We need the end piece that joins a robot's upper-arm tube to its shoulder housing.

Take the housing's face as z = 0, with z toward the tube. The face is Ø149, with a centring bore Ø120, 10.5 mm deep. Ten M5 threads lie on a Ø132 circle, at 30, 60, 90, 120 and 150° to each side of zero. At 180° a radial M5 set screw comes in at z = -5; its tip ends 58 mm from the axis and must fix the angle.

The tube is aluminium, Ø107.95 outside. Its end is bored to Ø102.5 for 28 mm, and it may be cross-drilled. A wire bundle of about 6 mm passes through, with a ten-way plug on its end. Keep the tube's end within 15 mm of the face.

The joint bends or twists the arm with up to 330 N m. Hex keys must reach the screws from the tube's side. Indoor use, 1,500 a year.

Everything but the holes and one notch is round, so the piece is turned from 6061-T6 and drilled, and the notch is milled from the spigot's end. Being the tube's kind of metal, it expands with it and keeps the bond unstressed.

A flange Ø149 x 4 covers the housing's face. Its ten Ø5.5 holes leave the screw heads outside the tube, open to a hex key. In bending the worst screw sees about 330 / 0.066 x 0.87 / 4 = 1.1 kN, well under an M5's preload.

The spigot is Ø119.92 and 10 mm long, with a 3 mm wall. A 5.2 mm notch in it takes the set screw's tip.

A Ø109.95 collar stops the tube at z = 9. From there a plug, Ø102.3 and 26 mm long, is bonded in with 0.1 mm of adhesive all round. Under 330 N m of twist the bond carries 330,000 / 51.15 / 8,360 = 0.8 MPa. A radial M4 hole takes a screw through the tube as a second hold. The Ø92 bore passes the wires.

CAD program (CadQuery, mm):

```python
"""Shoulder fitting."""

import math
import cadquery as cq

CLEARANCE = 5.5  # M5
LEAD_IN, EDGE_BREAK = 0.5, 0.3
PILOT_PLAY = 0.08
PLUG_PLAY = 0.2
RING_ANGLES = [side * a for side in (1, -1) for a in range(30, 180, 30)]  # five coupling screws on each side
SPIGOT_WALL = 3

PORT_D = 149
M = 5  # thread of the coupling and gear screws
RIM = 4
SPIGOT_D = 120
SPIGOT = 2 * M
RING_PCD = 132

UPPER_TUBE_D, UPPER_TUBE_WALL = 107.95, 3.175
TUBE_PLUG, PLUG_WALL, TUBE_SCREW_AT = 26, 5, 8  # bonded length
TUBE_SIZING = 0.9
TUBE_FLANGE = 5
TUBE_FLANGE_COLLAR = 4
BOLTED_END = TUBE_FLANGE + TUBE_FLANGE_COLLAR  # face to tube


def chamfered(points):
    """The corners of a half section; a third number chamfers its corner."""
    out = []
    for before, point, after in zip(points[-1:] + points[:-1], points, points[1:] + points[:1]):
        here = cq.Vector(*point[:2])
        cut = [here + (cq.Vector(*p[:2]) - here).normalized() * point[2] for p in (before, after)] if len(point) > 2 else [here]
        out += [(p.x, p.y) for p in cut]
    return out


plug_r = (UPPER_TUBE_D - 2 * UPPER_TUBE_WALL + TUBE_SIZING - PLUG_PLAY) / 2
bore_r = round(plug_r - PLUG_WALL)
spigot_r = (SPIGOT_D - PILOT_PLAY) / 2
mouth_r = SPIGOT_D / 2 - SPIGOT_WALL
collar_r = UPPER_TUBE_D / 2 + 1

SHOULDER_FITTING = [
    (bore_r, 0, 1),
    (mouth_r, 0),
    (mouth_r, -SPIGOT, EDGE_BREAK),
    (spigot_r, -SPIGOT, LEAD_IN),
    (spigot_r, 0),
    (PORT_D / 2, 0, EDGE_BREAK),
    (PORT_D / 2, RIM, 1),
    (collar_r, RIM, 1),
    (collar_r, BOLTED_END, 0.8),
    (plug_r, BOLTED_END),
    (plug_r, BOLTED_END + TUBE_PLUG, 1),
    (bore_r, BOLTED_END + TUBE_PLUG, 1),
]

body = (
    cq.Workplane("XZ")
    .polyline(chamfered(SHOULDER_FITTING))
    .close()
    .revolve(360, (0, 0, 0), (0, 1, 0))
)

ring_holes = (
    cq.Workplane("XY")
    .pushPoints([
        (RING_PCD / 2 * math.cos(math.radians(a)), RING_PCD / 2 * math.sin(math.radians(a)))
        for a in RING_ANGLES
    ])
    .circle(CLEARANCE / 2)
    .extrude(RIM)
)

locating_notch = (
    cq.Workplane("XY", origin=(-SPIGOT_D / 2, 0, -1))
    .rect(4 * SPIGOT_WALL, M + 0.2)
    .extrude(-SPIGOT)
)

tube_screw = (
    cq.Workplane("YZ", origin=(UPPER_TUBE_D / 2, 0, BOLTED_END + TUBE_SCREW_AT))
    .circle(4 / 2)
    .extrude(-9)
)

result = body.cut(ring_holes).cut(locating_notch).cut(tube_screw)
```
